- Job: when an overload clutch trips, this part moves 1.6 mm along the shaft and pushes the roller of a limit switch.
- The roller may sit anywhere from 70 to 80 mm from the shaft centre, and must be met at every angle of rotation.
- It mounts on the flat back of a 127 mm steel plate, which has four M4 threads on a 106 mm circle, usable to 6.5 mm deep. The screws are M4 × 8 with button heads.
- In the middle of that back is an 85 mm pocket. A coil spring, 83 mm outside, stands in it and passes out through this part.
- It turns at up to 450 rpm, in a dry hall behind a guard.
- 300 a year.

The roller has to find metal at every angle, so the part is a plain round disc. At 165 mm across it reaches 2.5 mm past the roller's outermost place.

Nothing in it needs turning. It is laser-cut from 3 mm mild steel sheet, tumbled to take off the burrs, and phosphated against rust. The 3 mm also suits the screws: an M4 × 8 enters the threads by 5 mm and stays clear of their end.

The 86 mm bore clears the spring by 1.5 mm all round and leaves the pocket's edge open. Four 4.5 mm holes give the screws some play.

Flatness matters more than any diameter here, since wobble at the rim takes away from the 1.6 mm stroke. It should be checked on the assembled plate.

The part in build123d (millimetres):

```python
"""Switch plate."""

from build123d import *

SWITCH_D, SWITCH_BORE, SWITCH_T = 165, 86, 3
SWITCH_SCREWS, SWITCH_SCREW_CIRCLE = 4, 106
SWITCH_HOLE = 4.5
ON_PLANE = (Align.CENTER, Align.CENTER, Align.MIN)

with BuildPart() as plate:
    Cylinder(SWITCH_D / 2, SWITCH_T, align=ON_PLANE)
    Hole(SWITCH_BORE / 2)
    with PolarLocations(SWITCH_SCREW_CIRCLE / 2, SWITCH_SCREWS):
        Hole(SWITCH_HOLE / 2)

result = plate.part
```
